An airbrush's needle guide slides in this piece, which also holds its return spring and ends its stroke. It seats on a step in the barrel, the datum, where the bore narrows from 7.5 to 5.4 mm, with an M8 x 0.5 thread starting 0.8 behind it and the barrel's end at 15; the handle's front end comes at 5.8, and from there only a 6 mm bore is free, up to a nut at 24. At rest the guide's 5 mm head ends at 0.7, its 4.44 mm slide at 7.1, and a 3 mm tail runs on through. The guide travels back 2.3 mm and may hit its stop with 70 N. The spring is 4.2 mm across, 17 long when free, with a rate of 1.2 N/mm, and should start near 6 N. With the handle off, fingers must be able to unscrew the piece; 200,000 a year are wanted.

Brass runs well against a sliding guide and turns quickly, so the case is turned from bar. Thread and sliding bore are cut in one chucking to keep them in line.

The mouth is 5.2 mm wide and 3.0 mm deep, so its floor meets the guide's head after 2.3 mm. A 4.5 mm bore then guides the slide with 0.06 mm of play, and runs to 10 mm so that the slide never leaves it.

The spring's floor lies at 19.2 mm. The spring is then 12.1 mm long at rest and pushes with (17 − 12.1) × 1.2 = 5.9 N. A 3.2 mm hole lets the tail out.

The M8 thread ends at 5.4 mm, short of the handle. Behind it the case is 5.6 mm across, to fit the handle's bore. Its last 5 mm are knurled and stick out of the barrel once the handle is off.

The model, in CadQuery:

```python
"""Spring case."""

from math import cos, radians, sin
import cadquery as cq


def rise(d, z, edge=0.2):
    """The chamfered front end of a diameter."""
    return [(d - 2 * edge, z), (d, z + edge)]


def fall(d, z, edge=0.2):
    """The chamfered rear end of a diameter."""
    return [(d, z - edge), (d - 2 * edge, z)]


LEAD = 0.35  # chamfer that starts a fine thread
KNURL_DEPTH = 0.25  # of the straight knurl
STROKE = 2.3  # of the needle
BODY_L = 63.3
REAR_TAP_D = 8
REAR_CORE_DEPTH = 15
ROCKER_X = 41.15  # from the barrel's front to the wall that the foot of the rocker, the lever that pushes the guide, bears on
ROCKER_T = 0.8
ROCKER_R = 1.2
ROCKER_LEAN = 11
LOWER_LEG = 5.2
FOOT_X = ROCKER_X + ROCKER_T / 2
BEND_R = ROCKER_R + ROCKER_T / 2


def heading(lean):
    """Upward, leaning rearward by so many degrees."""
    return cq.Vector(sin(radians(lean)), cos(radians(lean)))


BELLY_CENTRE = heading(ROCKER_LEAN) * LOWER_LEG - heading(ROCKER_LEAN + 90) * BEND_R
GUIDE_X = FOOT_X + BELLY_CENTRE.x + ROCKER_R + ROCKER_T
GUIDE_D = 5
GUIDE_HEAD = 6
SLIDE_D = 4.5
CASE_X, CASE_L, CASE_NOSE_D = BODY_L - REAR_CORE_DEPTH, 21.2, 7.3
CASE_THREAD_D, CASE_THREAD_START, CASE_THREAD_END = REAR_TAP_D, 1.2, 5.4
CASE_KNURL_D, CASE_KNURL_START, CASE_KNURL_TEETH = 5.6, 16.2, 22
CASE_FRONT = [*rise(CASE_NOSE_D, 0, 0.1), *rise(CASE_THREAD_D, CASE_THREAD_START, LEAD)]
CASE_REAR = [
    *fall(CASE_THREAD_D, CASE_THREAD_END, LEAD),
    (CASE_KNURL_D, CASE_THREAD_END),
    *fall(CASE_KNURL_D, CASE_L),
]
# diameter and depth of each bore
CASE_MOUTH = (GUIDE_D + 0.2, GUIDE_X + GUIDE_HEAD + STROKE - CASE_X)
CASE_SLIDE, CASE_ROOM, CASE_HOLE = (SLIDE_D, 10), (4.4, 19.2), 3.2


def turned(outline):
    """The solid that an outline sweeps about Z."""
    corners = [(0, outline[0][1]), *outline, (0, outline[-1][1])]
    return (
        cq.Workplane("XZ")
        .polyline([(d / 2, z) for d, z in corners])
        .close()
        .revolve(360, (0, 0), (0, 1))
    )


def knurl(d, start, end, teeth):
    """The flutes of a grip."""
    return (
        cq.Workplane("XY", origin=(0, 0, start))
        .polarArray(d / 2, 0, 360, teeth)
        .polygon(4, 2 * KNURL_DEPTH)
        .extrude(end - start)
    )


case = turned(CASE_FRONT + CASE_REAR)
for d, depth in (CASE_MOUTH, CASE_SLIDE, CASE_ROOM, (CASE_HOLE, CASE_L)):
    case = case.cut(cq.Workplane("XY").circle(d / 2).extrude(depth))
case = case.cut(knurl(CASE_KNURL_D, CASE_KNURL_START, CASE_L, CASE_KNURL_TEETH))

result = case
```
